- Moves the contact slides of both decks of a changeover switch with a single pin, so that never more than one deck closes.
- Datum: shaft axis, and the plane between the two slides; z forward, mm.
- Shaft: 15.96 across, two flats 11.96 apart, parallel to the line from shaft to pin.
- Slides: 3 thick, outer faces at z ±3.1, tracks 8.4 wide at radius 36. The frame leaves room back to z -5.
- Plate: z 3.5 to 6.5, with an 8.4 slot whose ends stop the pin.
- Rear bush ends at z 7.9; a cam on the shaft starts at z 17.5.
- A spring slide comes within 14.6 of the axis. It lies in front of z 14.4 up to 47.6 from the axis, and beyond that reaches back to z 6.6. Its roller starts at z 17 and comes within 13.6 of the axis.
- Hauled handle, 45 N m: 1,250 N at the stops, or 1,980 N at the rear slide (lever 22.7) if a contact has welded mid-stroke.
- 8,000 a year.

The interlock depends on one pin, so the pin must not work loose. A separate pin would hang on a press fit in an arm only 6 mm thick. Pin, arm and boss are therefore one investment casting in 42CrMo4. The bore is broached, and its two ends are faced to length, as the rear bush is only 0.1 mm away, closer than a casting holds. The pin is induction hardened and ground, as it slides and strikes in the tracks.

The pin is 8 mm across and 12 mm long, which takes it through the plate and both slides with 0.9 mm to spare. With a welded rear contact, 1,980 N acts 9.6 mm from the arm: 19,010 N mm on 50.3 mm³, or 380 MPa. The casting is quenched and tempered for this, and then yields at 600 MPa or more. At the stops it is 1,250 x 3/50.3 = 75 MPa. The root has a radius of 1.2 mm, which still clears the plate 1.5 mm away.

The arm stays 0.4 mm behind the spring slide. Only a boss 26 mm across goes on to the cam, 1.6 mm clear of that slide and 0.6 mm clear of its roller, and it lengthens the two-flat bore to 9.5 mm.

CAD program (FreeCAD, mm):

```python
"""Crank. One piece with its pin, which reaches through both cam slides.

Origin on the shaft axis in the arm's back face, 8 mm in front of the plane between the slides.
"""

import math
import FreeCAD as App
import Part
from FreeCAD import Vector

BOSS_ROOT = 0.8
CRANK_RADIUS = 36
CRANK_PIN = 8
CRANK_PIN_END = -4
HUB_BORE = 16
HUB_FLATS = 12
CRANK_Z = 8
CRANK_THICK = 6
CRANK_HUB = 28
CRANK_BOSS = 26
CRANK_EYE = 15
PIN_ROOT = 1.2
STAR_Z = 17.5


def polar(radius, angle, centre=Vector(0, 0, 0)):
    return centre + Vector(radius * math.cos(math.radians(angle)), radius * math.sin(math.radians(angle)), 0)


def two_flats(diameter, across):
    y = across / 2
    x = math.sqrt((diameter / 2) ** 2 - y ** 2)
    return Part.Face(Part.Wire([
        Part.Arc(Vector(x, -y, 0), Vector(diameter / 2, 0, 0), Vector(x, y, 0)).toShape(),
        Part.makeLine(Vector(x, y, 0), Vector(-x, y, 0)),
        Part.Arc(Vector(-x, y, 0), Vector(-diameter / 2, 0, 0), Vector(-x, -y, 0)).toShape(),
        Part.makeLine(Vector(-x, -y, 0), Vector(x, -y, 0)),
    ]))


pin, hub, eye = Vector(-CRANK_RADIUS, 0, 0), CRANK_HUB / 2, CRANK_EYE / 2
flank = math.degrees(math.acos((eye - hub) / CRANK_RADIUS))
top = STAR_Z - CRANK_Z

outline = Part.Wire([
    Part.Arc(*(polar(hub, a) for a in (-flank, 0, flank))).toShape(),
    Part.makeLine(polar(hub, flank), polar(eye, flank, pin)),
    Part.Arc(*(polar(eye, a, pin) for a in (flank, 180, -flank))).toShape(),
    Part.makeLine(polar(eye, -flank, pin), polar(hub, -flank)),
])
crank = Part.Face(outline).extrude(Vector(0, 0, CRANK_THICK))

boss = Part.makeCylinder(CRANK_BOSS / 2, top - CRANK_THICK, Vector(0, 0, CRANK_THICK))
crank = crank.fuse(boss).removeSplitter()
root = [e for e in crank.Edges if e.isClosed() and abs(e.CenterOfMass.z - CRANK_THICK) < 1e-4]
crank = crank.makeFillet(BOSS_ROOT, root)

crank = crank.cut(two_flats(HUB_BORE, HUB_FLATS).extrude(Vector(0, 0, top)))

pin_end = CRANK_PIN_END - CRANK_Z
post = Part.makeCylinder(CRANK_PIN / 2, -pin_end, pin + Vector(0, 0, pin_end))
crank = crank.fuse(post).removeSplitter()
root = [e for e in crank.Edges if e.isClosed() and e.CenterOfMass.distanceToPoint(pin) < 1e-4]
crank = crank.makeFillet(PIN_ROOT, root)

result = crank
Part.show(result)
```
